Ten track rollers on a toy robot each need something to keep them on their posts, so 500,000 a year. The post is 6.4 mm thick and ends 0.3 mm beyond the roller; from that end a 3.1 mm hole runs 8.4 mm deep, then widens to 4 mm and stays open to the back. The track's edge lies 2.9 mm beyond the post's end, and the part should not stand out past it. A child pushes it in by thumb, and it must come out again undamaged when the robot is rebuilt.

At half a million a year, and with no tool allowed for fitting, a one-piece push pin beats a screw and washer. I mould it in acetal, which springs back after bending.

An 8 mm head, 2.6 mm high, covers the roller's bore and stays inside the track's edge. Below it a 3 mm pin is split into two legs, each 0.95 mm thick and 7.5 mm long up to its barb. The barbs stand out 0.4 mm and catch behind the step with 0.1 mm to spare. Going in, each leg bends 0.35 mm. It is a slice of a round pin, and its outer face lies 0.56 mm from the neutral axis, so the strain is about 3 × 0.56 × 0.35 / 7.5² ≈ 1.0 %, and it can be used many times.

The barbs have square backs and hold firmly. To release them, a small tube is pushed over the tips from the open back. The pin is moulded lying down: the mould parts in a plane through the axis and opens across it, with the slit along the pull, so it needs no slide.

The part in CadQuery (millimetres):

```python
"""Idler cap."""

import math
import cadquery as cq

DRAFT = 1
LEAD_IN = 0.3
SNAP_PIN, SNAP_LEG, SNAP_BARB, SNAP_TIP, SNAP_PLAY = 3, 0.95, 0.4, 1.6, 0.1  # split ends of the push pins
CAP_D, CAP_HIGH = 8, 2.6
CAP_SEAT = 8.4


def turned(*profile):
    """A round body from its (radius, height) profile."""
    return cq.Workplane("XZ").polyline(profile).close().revolve(360, (0, 0, 0), (0, 1, 0))


def split_end(d, root, catch, tip):
    """Two legs down from the height root, which give toward each other; their barbs spring out behind the height catch."""
    r = d / 2
    legs = cq.Workplane("XY", origin=(0, 0, catch)).circle(r).extrude(root - catch)
    barbs = turned((0, catch), (r + SNAP_BARB, catch), (r + SNAP_BARB, catch - LEAD_IN), (r - LEAD_IN, tip), (0, tip))
    end = cq.Workplane("XY", origin=(0, 0, tip))
    barbs = barbs.intersect(end.rect(0.64 * d, 2 * d).extrude(catch - tip))
    slot = end.rect(2 * d, d - 2 * SNAP_LEG).extrude(root - tip)
    return legs.union(barbs).cut(slot)


def pin_head(d, high, r):
    """The head of a push pin, which is moulded lying down: both faces are slightly coned for draft."""
    cone = d / 2 * math.tan(math.radians(DRAFT))
    head = turned((0, 0), (d / 2, cone), (d / 2, high - cone), (0, high))
    return head.edges("%CIRCLE").edges(">Z").fillet(r)


cap = (
    pin_head(CAP_D, CAP_HIGH, 1.2)
    .union(cq.Workplane("XY", origin=(0, 0, -1)).circle(SNAP_PIN / 2).extrude(2))
    .union(split_end(SNAP_PIN, -1, -CAP_SEAT - SNAP_PLAY, -CAP_SEAT - SNAP_PLAY - SNAP_TIP))
)

result = cap
```
